Four of these run in each small tracked robot, 20,000 a year in all: on each side a motor drives one, and a round belt of 2 mm cord turns the other. It turns on a fixed 1.5 mm steel pin between two faces 5.5 mm apart; measured from the inner face, the belt's middle lies at 3.8 mm, on a radius of 5.6 mm, and the driving pinion reaches to 2.0 mm, with 11 teeth of module 0.4, 20°, profile shift 0.35, at 5.7 to 5.8 mm between centres. Only the belt may touch the table, peak torque is 25 mN·m, a hand can press 12.5 N on each wheel, and no oil is allowed.

Running dry on steel at this size suits acetal, and moulding makes gear, groove and hub in one piece. The same wheel serves as driver and idler, so one mould covers all four.

The centre distance gives the teeth: (11 + 17) × 0.2 = 5.6 mm, and the pinion's shift adds about 0.13 mm. The gear is 2.2 mm wide, of which 1.85 mm meets the pinion. At peak the tooth force is 25 / 3.4 = 7.4 N, and the root stress 7.4 / (1.85 × 0.4 × 0.3) = 33 MPa.

The rim is 11.4 mm across and the belt stands 0.9 mm proud of it. Two slides form the groove.

The outer face is cored out 1.8 mm deep round a 3.8 mm hub, which leaves 1 mm under the groove. The bore of 1.7 mm runs freely on the pin, and 5.2 mm of length leaves 0.3 mm end play.

CAD program (build123d, mm):

```python
"""Wheel, built along z, which points outward. z = 0 is the gear's end; with the end play shared, it lies 0.15 from the inner face."""

import math
from build123d import *

LEAD_IN, ROOT_R = 0.3, 0.3
BELT_D, BELT_R = 2, 5.6  # cord, and the radius of its middle on the wheel
WHEEL_D, WHEEL_W, HUB_D, HUB_PROUD = 11.4, 2.9, 3.8, 0.1
WHEEL_BORE = 1.7
MODULE, WHEEL_TEETH, GEAR_W = 0.4, 17, 2.2
BACKLASH = 0.04
SIDES = (1, -1)


def level(x, y, z, up=True):
    return Plane((x, y, z), x_dir=(1, 0, 0), z_dir=(0, 0, 1 if up else -1))


def rod(plane, d, length, draft=0, mode=Mode.ADD):
    """A circle drawn on the plane and extruded."""
    with BuildSketch(plane) as outline:
        Circle(d / 2)
    extrude(outline.sketch, amount=length, taper=draft, mode=mode)


def bore(plane, d, depth, lead=LEAD_IN):
    """A hole along the plane's normal, with a lead-in at its mouth."""
    rod(plane, d, depth, mode=Mode.SUBTRACT)
    rod(plane, d + 2 * lead, lead, 45, Mode.SUBTRACT)


def gear_outline(teeth, shift=0.0):
    """Involute teeth of 20 degrees; one points along +x."""
    pressure, pitch = math.radians(20), MODULE * teeth / 2
    base, tip, root = pitch * math.cos(pressure), pitch + MODULE * (1 + shift), pitch - MODULE * (1.25 - shift)
    thick = MODULE * (math.pi / 2 + 2 * shift * math.tan(pressure)) - BACKLASH
    involute = lambda a: math.tan(a) - a
    half = lambda r: thick / (2 * pitch) + involute(pressure) - involute(math.acos(min(base / r, 1)))
    polar = lambda r, a: (r * math.cos(a), r * math.sin(a))
    radii = [base + (tip - base) * (k / 4) ** 1.5 for k in range(5)]
    with BuildSketch() as outline:
        with BuildLine():
            for k in range(teeth):
                a, step = k * math.tau / teeth, math.tau / teeth
                for way in SIDES:
                    Line(polar(root, a + way * half(base)), polar(base, a + way * half(base)))
                    Spline([polar(r, a + way * half(r)) for r in radii])
                ThreePointArc(polar(tip, a - half(tip)), polar(tip, a), polar(tip, a + half(tip)))
                ThreePointArc(polar(root, a + half(base)), polar(root, a + step / 2), polar(root, a + step - half(base)))
        make_face()
    return outline.sketch


teeth, middle, face = gear_outline(WHEEL_TEETH), GEAR_W + WHEEL_W / 2, GEAR_W + WHEEL_W
with BuildPart() as wheel:
    extrude(teeth, amount=GEAR_W)
    rod(Plane.XY.offset(GEAR_W), WHEEL_D, WHEEL_W)
    with BuildSketch(Plane.XZ):
        with Locations((BELT_R + 0.5, middle)):
            SlotCenterToCenter(1, BELT_D)
    revolve(axis=Axis.Z, mode=Mode.SUBTRACT)
    # The outer face is cored out round the hub
    rod(level(0, 0, face, False), 2 * BELT_R - BELT_D - 2, 1.8, 3, Mode.SUBTRACT)
    rod(Plane.XY.offset(face - 1.8), HUB_D, 1.8 + HUB_PROUD, 3)
    fillet(wheel.edges().filter_by_position(Axis.Z, face - 1.81, face - 1.79), ROOT_R)
    bore(Plane.XY, WHEEL_BORE, face + HUB_PROUD)

result = wheel.part
```
